Design a folding landing leg for a 170 g toy quadcopter. There are four on each aircraft, 200,000 a year.

All sizes are from the hinge pin's axis, which is level. The pin is a coiled spring pin of 1.5 mm nominal, gripped over 4.4 mm in two ears together. The ears' inner faces are 13.2 mm apart. The flat underside of the shoulder lies 2.3 mm above the axis and runs both inboard and outboard. The ground is 34.7 mm below.

Down, the leg must stand by itself under load, with no catch. Folded, it swings inboard by 100° or more, up under the shoulder, and stays there in flight by friction. The keel's side is then 37 mm inboard at the axis's height, and 38 mm at 5 mm below it.

One foot may touch first and take the whole weight, 1.7 N, and more in a hard landing on stone or grass.

Nylon (PA6) takes the shock of hard landings, and at this number the leg is injection moulded, lying flat and parted through its middle.

The foot stands 7.5 to 14.6 mm outboard of the pin, so weight turns the leg outward. Its flat head, 3 to 13.5 mm outboard, then bears on the shoulder, and no catch is needed. With 1.7 N at the foot's outer edge the head presses with 1.7 x 14.6/13.5 = 1.8 N. This holds against weight, but not against every drag: one that pulls the foot inboard with over 14.6/34.7 = 0.42 of the load folds the leg, and where a stone or tuft bears the foot's inner edge, 7.5/34.7 = 0.22 is enough. That can happen when the aircraft drifts toward that leg and the foot catches in grass or rubs on rough stone. The instructions must say to land without drift.

The leg is 7 mm wide, but its core is only a 0.7 mm web with a 0.8 mm rim and zigzag ribs on both faces. That keeps it light and the wall even, except round the bore, where it is up to 2.38 mm thick. The gate goes beside the eye, so that this spot is packed and has no voids. The leg shrinks onto the cores that form the pockets, and straight walls would drag on them over the whole depth of 3.15 mm. So the pockets have 0.5° of draft a side, and narrow toward the web. That is 0.027 mm a side, and the ribs thicken from 0.8 mm at their edge to 0.85 mm at the web.

The eye is 12.8 mm long, 0.2 mm clear of each ear. Its bore fits the pin only over the middle 2 mm and is opened up outside that. The ears grip the pin over more length, so the leg turns on the pin, and the pin's spring gives the friction. Folded 105°, the shank rests against the shoulder.

The model, in CadQuery:

```python
"""Leg. Lies flat: its z runs along the pin, x points outboard and y up. The ground is at y = 0, and the pin's axis at LEG_PIVOT."""

import math
import cadquery as cq

PLAY = 0.2
FLOOR = 37
LEG_PIVOT = (-7, 34.7)
LEG_WIDTH = 7
LEG_EYE = 4.2
LEG_PIN = 1.5
EAR_IN = 6.6
LEG_OUTLINE = [(-7, 36.2), (-4, FLOOR), (6.5, FLOOR), (5.7, 31.5), (1.6, 22.5), (2, 17), (7.6, 0), (0.5, 0), (-1.2, 8.5), (-4.3, 16), (-4.8, 21), (-2.5, 27), (-4.3, 31), (-7, 33.2)]
LEG_TRUSS = [(-4.3, 31), (5.7, 31.5), (-2.5, 27), (1.6, 22.5), (-4.6, 18.5), (2.8, 14.5), (-1.2, 8.5), (5.8, 5.5), (0.4, 0.5)]


def tan(degrees):
    return math.tan(math.radians(degrees))


def tiers(outline, levels):
    """A ruled loft of the outline through levels of (height, inset)."""
    wires = []
    for z, inset in levels:
        wire = outline.offset2D(-inset, "intersection")[0] if inset else outline
        wires.append(wire.moved(cq.Location(cq.Vector(0, 0, z))))
    return cq.Solid.makeLoft(wires, True)


def pillar(d, z0, z1, draft=0.6):
    """A round boss or hole on the pin's axis, d across at z0, that narrows toward z1."""
    r0, r1 = d / 2, d / 2 - abs(z1 - z0) * tan(draft)
    return cq.Solid.makeCone(r0, r1, abs(z1 - z0), cq.Vector(*LEG_PIVOT, z0), cq.Vector(0, 0, z1 - z0))


half, rib, web = LEG_WIDTH / 2, 0.8, 0.7
outline = cq.Wire.makePolygon([cq.Vector(x, y, 0) for x, y in LEG_OUTLINE], close=True)
leg = cq.Workplane(obj=tiers(outline, [(-half, 0.05), (0, 0), (half, 0.05)]))

pockets = cq.Sketch().face(outline.offset2D(-rib, "intersection")[0])
for (xa, ya), (xb, yb) in zip(LEG_TRUSS, LEG_TRUSS[1:]):
    pockets = pockets.push([((xa + xb) / 2, (ya + yb) / 2)]).slot(
        math.hypot(xb - xa, yb - ya), rib, math.degrees(math.atan2(yb - ya, xb - xa)), mode="s"
    )
pockets = pockets.push([LEG_PIVOT]).circle(LEG_EYE / 2 + 1, mode="s").reset().clean()
pocket_faces = pockets.faces().vals()

for side in (1, -1):
    for pocket in pocket_faces:
        if pocket.Area() > 3:
            leg = leg.cut(tiers(pocket.outerWire(), [(side * half, 0), (side * web / 2, (half - web / 2) * tan(0.5))]))  # narrows toward the web, so the leg comes off its cores
    leg = leg.union(cq.Workplane(obj=pillar(LEG_EYE, 0, side * (EAR_IN - PLAY))))

leg = leg.cut(cq.Solid.makeCylinder(LEG_PIN / 2, LEG_WIDTH, cq.Vector(*LEG_PIVOT, -half)))  # a land of 2 mm against 4.4 in the ears, so the leg turns on the pin
for side in (1, -1):
    leg = leg.cut(pillar(LEG_PIN + 0.7, side * EAR_IN, side * 1, 3))

result = leg
```
